Design the plate that joins a milling head to its linear guides. Datum: centre of the rear face; x along the rails, z up, depth forward.

Behind: four guide blocks, 60 mm high, at x ±49, z ±100, each with M8 threads 40 × 40 mm apart; the upper pair needs an edge to locate against. A nut bracket, 60 × 96 mm, reaches 3 mm into the plate at the centre, with M8 threads at x ±20, z ±37.

In front, up to 35 mm depth: the head slides vertically on a 60° dovetail, 20 mm high and 178 mm wide over sharp corners. A 22 mm peg from the head reaches 22.5 mm in at x 0, moves from z −62 to 38 and must be stopped at both ends. Its M12 lifting screw stands 22.5 mm from the datum; the 20 mm head, 10 mm high, is held near the top and carries 600 N.

The cutter pushes with 2000 N, 237 mm below centre. Chips and oil. 40 a year.

One piece carries guides, nut and dovetail, so no joint lies between them. C45 gives the dovetail a firmer surface than mild steel. A flame-cut blank is milled to 194 × 284 × 35 mm, or 40 mm over the lip at its rear, screwed down through its own holes because it is too wide for a vise.

A 5 mm lip at z 130 locates the upper blocks. The bracket sits in a pocket 3 mm deep and 60.1 mm wide, so it can't shift along the rails, and the feed force doesn't rest on friction alone. All twenty M8 heads sit in counterbores 9 mm deep, 1 mm below the front and clear of the sliding head.

The peg runs in a slot 22.5 mm wide and 23 mm deep. Its ends stop the head after 100 mm. Behind it, 9 mm of steel remain at the bracket's pocket.

The lifting screw enters from above through a 13 mm bore. Its head turns in a 20 mm counterbore, on a washer and under a circlip, so it can neither drop nor rise. The dovetail's sharp corners are cut back by 1 mm.

The part in CadQuery (millimetres):

```python
"""Carriage plate. The origin is the centre of its rear face; y points back, so depth counts as negative y."""

import math
import cadquery as cq

CLEAR = {3: 3.4, 4: 4.5, 5: 5.5, 6: 6.6, 8: 9, 10: 11, 12: 13.5}
COUNTERBORE = {4: 8, 5: 9.5, 6: 11, 8: 14, 12: 20}
RAIL_Z = 100
BLOCK_W = 60
BLOCK_HOLES = 40
BLOCK_AT = [(x, z) for z in (RAIL_Z, -RAIL_Z) for x in (-49, 49)]
CARRIAGE_W, CARRIAGE_H, CARRIAGE_T, CARRIAGE_LIP, CARRIAGE_SINK = 194, 284, 35, 5, 9
DOVE_HALF = 89
DOVE_H = 20
DOVE_ANGLE = 60
DOVE_LAND = 1
DOVE_RUN = 1 / math.tan(math.radians(DOVE_ANGLE))
BRACKET_L = 60
BRACKET_H = 96
BRACKET_SEAT = 3
BRACKET_SCREWS = [(x, z) for x in (-20, 20) for z in (-37, 37)]
SEAT_W, SEAT_H, SEAT_R = BRACKET_L + 0.1, BRACKET_H + 16, 7
BLOCK_SCREWS = [(x + i * BLOCK_HOLES / 2, z + k * BLOCK_HOLES / 2) for x, z in BLOCK_AT for i in (-1, 1) for k in (-1, 1)]
SLIDE = 100
SLIDE_Y = 12.5
SLIDE_BORE = 13
STOP_Z, STOP_D, STOP_SLOT, STOP_DEEP = -62, 22, 22.5, 23  # the lifting screw's nut is a peg in the head plate, and ends the slide at both ends of a slot
SLIDE_HEAD = 20
SLIDE_HEAD_H = 10
SLIDE_SUNK = 3
SLIDE_WASHER, SLIDE_CLIP = (13, 19, 1.5), (21, 1, 2.3, 4.2, 5)  # DIN 988 under its head and DIN 472 over it
SLIDE_SEAT = CARRIAGE_H / 2 - SLIDE_SUNK - SLIDE_HEAD_H

LIP_Z = RAIL_Z + BLOCK_W / 2
STOP_ENDS = (STOP_Z + (STOP_SLOT - STOP_D) / 2, STOP_Z + SLIDE - (STOP_SLOT - STOP_D) / 2)
SLIDE_MOUTH = (0, SLIDE_Y - CARRIAGE_T, CARRIAGE_H / 2)
SLIDE_CLIP_Z = CARRIAGE_H / 2 - SLIDE_SUNK + 0.1

neck = DOVE_H - CARRIAGE_T
side = [(CARRIAGE_W / 2, 0), (CARRIAGE_W / 2, neck), (DOVE_HALF - DOVE_H * DOVE_RUN, neck), (DOVE_HALF - DOVE_LAND, DOVE_LAND / DOVE_RUN - CARRIAGE_T), (DOVE_HALF - DOVE_LAND, -CARRIAGE_T)]
plate = (
    cq.Workplane("XY")
    .polyline(side + [(-x, y) for x, y in reversed(side)])
    .close()
    .extrude(CARRIAGE_H / 2, both=True)
)

# lip that the upper blocks are laid against
lip = (
    cq.Workplane("XY", origin=(0, 0, LIP_Z))
    .box(CARRIAGE_W, CARRIAGE_LIP, CARRIAGE_H / 2 - LIP_Z, centered=(True, False, False))
)
plate = plate.union(lip)

# seat of the nut bracket
seat = cq.Workplane("XZ").rect(SEAT_W, SEAT_H).extrude(BRACKET_SEAT).edges("|Y").fillet(SEAT_R)
plate = plate.cut(seat)

# slot for the slide's nut
slot = (
    cq.Workplane("XZ", origin=(0, -CARRIAGE_T, sum(STOP_ENDS) / 2))
    .slot2D(STOP_ENDS[1] - STOP_ENDS[0] + STOP_SLOT, STOP_SLOT, angle=90)
    .extrude(-STOP_DEEP)
)
plate = plate.cut(slot)

plate = (
    plate.copyWorkplane(cq.Workplane("XY", origin=SLIDE_MOUTH))
    .pushPoints([(0, 0)])
    .cboreHole(
        SLIDE_BORE,
        SLIDE_HEAD,
        CARRIAGE_H / 2 - SLIDE_SEAT + SLIDE_WASHER[2],
        depth=CARRIAGE_H / 2 - STOP_ENDS[1],
    )
    .faces(">Z")
    .edges("%CIRCLE")
    .chamfer(0.3)
)
clip_groove = (
    cq.Workplane("XY", origin=(*SLIDE_MOUTH[:2], SLIDE_CLIP_Z))
    .circle(SLIDE_CLIP[0] / 2)
    .extrude(SLIDE_CLIP[1] + 0.1)
)
plate = plate.cut(clip_groove)

plate = (
    plate.copyWorkplane(cq.Workplane("XZ", origin=(0, -CARRIAGE_T, 0)))
    .pushPoints(BLOCK_SCREWS + BRACKET_SCREWS)
    .cboreHole(CLEAR[8], COUNTERBORE[8], CARRIAGE_SINK, depth=CARRIAGE_T)
)

result = plate
```
